Please design the small wheel that turns a cord through 180° at the top of a worn harness. The cord is 2 mm Dyneema, and its two runs are parallel, 38 mm apart between centres. It pulls with up to 180 N in each run, so the wheel sees 360 N.

All positions are from the wheel's axis. It turns on a fixed stainless post of 6.9 mm diameter, between a plate and the post's 13 mm head, which leave 6.4 mm between them. Two guard pins stand beside the rim, their near sides 21.5 mm from the axis; the cord must not slip out between pin and rim. Motion is slow, a fraction of a turn to two turns at a time. Nobody will oil it, and dust and sweat get in. Quantity: 2,000 a year.

Acetal runs dry on stainless steel and turns cleanly, so the wheel is its own bearing. At 2,000 a year it comes straight off bar: turned, reamed, grooved, parted and faced.

The cord's centre must run on a 38 mm circle, so the groove's root is 36 mm across. The groove is 2.5 mm wide for the 2 mm cord, with a round bottom, and 3 mm deep. That makes the rim 42 mm and leaves 0.5 mm to the guard pins, too little for the cord to pass.

The 7 mm bore has 0.1 mm of play on the post. At 6 mm wide the wheel has 0.4 mm of end float. Inside its 0.3 mm chamfers the bore bears over 5.4 mm, so the pressure is 360/(6.9 × 5.4) = 9.7 MPa, acceptable at this slow, short motion.

The model, in build123d:

```python
"""Sheave."""

from build123d import *

CHAMFER = 0.3
STOP_BORE_Y = 6
CORD = 2
BAND_X = 44
SHEAVE_RIM, SHEAVE_WIDTH, SHEAVE_BORE, GROOVE_WIDTH = 3, 6, 7, 2.5
CORD_R = (BAND_X - STOP_BORE_Y) / 2
SHEAVE_ROOT = 2 * CORD_R - CORD
SHEAVE_D = SHEAVE_ROOT + 2 * SHEAVE_RIM

with BuildPart() as piece:
    with BuildSketch(Plane.XZ) as section:
        with Locations((SHEAVE_BORE / 2, 0)):
            Rectangle((SHEAVE_D - SHEAVE_BORE) / 2, SHEAVE_WIDTH, align=(Align.MIN, Align.MIN))
        chamfer(section.vertices(), CHAMFER)
        with Locations((SHEAVE_ROOT / 2, SHEAVE_WIDTH / 2)):
            SlotOverall(SHEAVE_D, GROOVE_WIDTH, align=(Align.MIN, Align.CENTER), mode=Mode.SUBTRACT)
    revolve(axis=Axis.Z)

result = piece.part
```
